Keep dust and coolant jets (IP65) out of the joint between a motor's housing and the hollow metal pedestal of its power socket.
- Pedestal foot: 40 square, corners R4. Its hollow leaves a wall of about 3.8 and solid corners.
- Two round metal lands under the foot, 7.5 across and 0.8 high, 12 to each side of the centre. They must touch the housing.
- Housing: painted strip 38 wide, flat over 37 between edges rounded R0.5, bare where the lands touch.
- A lead grommet and an earth lug lie inside the hollow and must stay free.
- The seal is laid in place before the pedestal is lowered, and must not wander.
- Oil mist inside, up to 90 °C.
- 20,000 a year.

The lands fix the closed gap at 0.8 mm, so I take 1 mm nitrile sheet: 20 percent squeeze, and oil does not harm it. A steel-rule die cuts it in one stroke.

The outline follows the foot, 40 square with R4. The window leaves a band 3.5 wide along the sides and fuller corners under the solid parts of the pedestal. A band alone could slip sideways, so two forks reach inward and clasp the lands. Their 7.7 mm holes leave 0.1 all round, and their mouths are open toward the middle, which keeps rubber away from the wiring. The metal lands pass through and meet the housing.

On two sides the housing's strip ends short of the foot, so only about 2 mm of the band bears there.

CAD program (FreeCAD, mm):

```python
"""Pedestal gasket."""

import FreeCAD as App
import Part
from FreeCAD import Vector

GASKET_T = 1
EAR_LAND_D = 7.5
LAND_PLAY = 0.2
WELL_W = 34
WELL_CORNER = 11.2
PEDESTAL_W = 40
PEDESTAL_R = 4
EAR_AT = 12


def block(x, y):
    """A plate of the gasket's thickness, centred on the origin."""
    return Part.makeBox(x, y, GASKET_T, Vector(-x / 2, -y / 2, 0))


def upright_edges(shape):
    return [e for e in shape.Edges if e.BoundBox.ZLength > GASKET_T / 2]


def well(grow=0.0):
    """The hollow under a socket: a square that leaves a post in each corner for the socket's screws."""
    a, c = WELL_W / 2 + grow, WELL_CORNER + grow
    cross = block(2 * a, 2 * c).fuse(block(2 * c, 2 * a)).removeSplitter()
    inner = [e for e in upright_edges(cross)
             if max(abs(e.CenterOfMass.x), abs(e.CenterOfMass.y)) < c + 0.01]
    cross = cross.makeFillet(3 - grow, inner)
    outer = [e for e in upright_edges(cross)
             if max(abs(e.CenterOfMass.x), abs(e.CenterOfMass.y)) > a - 0.01]
    return cross.makeFillet(1.2 + grow, outer)


plate = block(PEDESTAL_W, PEDESTAL_W)
plate = plate.makeFillet(PEDESTAL_R, upright_edges(plate))
frame = plate.cut(well(-0.5))

# forks that locate it on the pedestal's lands
fork = block(7, EAR_LAND_D + 7).translated(Vector(-(EAR_AT + 2), 0, 0))
# only the free ends are rounded, the other corners lie inside the frame
fork = fork.makeFillet(1, [e for e in upright_edges(fork) if e.CenterOfMass.x > -EAR_AT])
fork = fork.cut(Part.makeCylinder((EAR_LAND_D + LAND_PLAY) / 2, GASKET_T, Vector(-EAR_AT, 0, 0)))
forks = [fork.rotated(Vector(0, 0, 0), Vector(0, 0, 1), angle) for angle in (90, 270)]

result = frame.multiFuse(forks).removeSplitter()
Part.show(result)
```
